On a tracked robot's leg, a sliding block sets the belt's tension and must then be locked to the frame plate on each side. This part goes between the locking screws and the plate.

- The frame plate has a slot 10 mm wide and 62 mm long. The block's end lies in it, 0.5 mm below the plate's outer face.
- The block's end has two M5 threads, 34 mm apart along the slot. The screws have button heads 9.5 mm across and 2.75 mm high.
- A cover leaves 5.5 mm of room above the plate.
- A jack screw already bears the belt's 600 N; the clamp keeps the block from shifting.
- It is loosened whenever the belt is reset.
- Sixteen a year.

A 9.5 mm screw head would drop into the 10 mm slot, and an ordinary M5 washer, 10 mm across, would hardly do better. A plate has to bridge it.

One plate serves both screws. It is 20 mm wide, so 5 mm rests on the frame at each side of the slot, and 46 mm long round two 5.5 mm holes at 34 mm.

Thickness is limited by the cover: 2 mm of plate and 2.75 mm of head make 4.75 mm of the 5.5 mm available. In so thin a plate I want steel, and stainless 304 needs no coating that repeated tightening would rub off.

It is laser-cut with 5 mm corner radii and tumbled to take off the burr.

The model, in CadQuery:

```python
"""Fork clamp. y runs along the slot from the axis of the leg's wheel, 210 mm from the clamp's middle; z = 0 is the frame plate's outer face."""

import cadquery as cq

CLEARANCE = {3: 3.4, 4: 4.5, 5: 5.5, 6: 6.6, 8: 9.0}
FORK_Y = 210
TENON = (10, 44)
FORK_BOLTS = [(0, FORK_Y + side * (TENON[1] - TENON[0]) / 2) for side in (-1, 1)]
FORK_CLAMP = (20, 46, 2)

result = (
    cq.Workplane("XY")
    .center(0, FORK_Y)
    .rect(*FORK_CLAMP[:2])
    .extrude(FORK_CLAMP[2])
    .edges("|Z")
    .fillet(5)
    .cut(
        cq.Workplane("XY")
        .pushPoints(FORK_BOLTS)
        .circle(CLEARANCE[5] / 2)
        .extrude(FORK_CLAMP[2])
    )
)
```
